A fingerless exercise glove for the healthy hand needs the upper half of its thumb sleeve, which lies folded over the palm when empty and lets the tip of the thumb stick out. Its lower half is a flat piece of 1.5 mm stretch cloth, 24.5 mm wide at the straight open mouth, about 29 mm at its widest and some 45 mm long, with a rounded closed root and the hole through which the thumb comes from the palm. The two halves are joined round the edge except at the mouth; the sleeve must take an adult thumb without pressing on it and move with it as the fist closes, and 30,000 are needed a year.

The lower half fixes the outline, so what I choose is the height and how the cloth gets it. A flat upper piece would have to stretch over the thumb and would press on it. Shaped over a form, the cloth can have its room from the start. It is 21.5 mm high outside and 20 mm inside, which makes the mouth 79 mm round inside: a large man's thumb, 26 mm wide and 24 mm thick at its joint, needs just that. At 16 mm outside, the mouth would measure only 68 mm; the cloth would have to stretch by 16% and would press on the thumb.

It is the same 1.5 mm stretch cloth as its partner, so both give alike along the seam. The upper edges are rounded to 6.5 mm, which follows a thumb better than a square box and leaves no crease to rub. The side wall runs down to the partner's outline all round the root.

The form runs on past the mouth. The cloth is then trimmed straight across, which gives a clean open end about 21.5 mm wide inside.

The model, in CadQuery:

```python
"""Mirror thumb."""

import cadquery as cq

STRETCH = 1.5
THUMB_H = 21.5  # makes the mouth 79 round inside, for a thumb of 26 x 24
THUMB_ROOT = [(-17.5, -44, 9), (-1, -47, 14), (13.5, -34, 14), (13, -20, 30)]


def outline(corners):
    points = [cq.Vector(x, y, 0) for x, y, _ in corners]
    face = cq.Face.makeFromWires(cq.Wire.makePolygon(points, close=True))
    for point, (_, _, radius) in zip(points, corners):
        corner = min(face.Vertices(), key=lambda v: (v.Center() - point).Length)
        face = face.fillet2D(radius, [corner])
    return face.outerWire()


def thumb_form(inset=0.0):
    """The top of the thumb stall; the form runs on past its mouth."""
    plan = cq.Workplane("XY").newObject([outline([(-12, 14, 7), *THUMB_ROOT, (10, 14, 7)])]).toPending()
    if inset:
        plan = plan.offset2D(-inset)
    return plan.extrude(THUMB_H - inset).faces(">Z").edges().fillet(6.5 - inset)


result = (
    thumb_form()
    .cut(thumb_form(STRETCH))
    .cut(cq.Workplane("XY").box(60, 30, 60, centered=(True, False, True)))
)
```
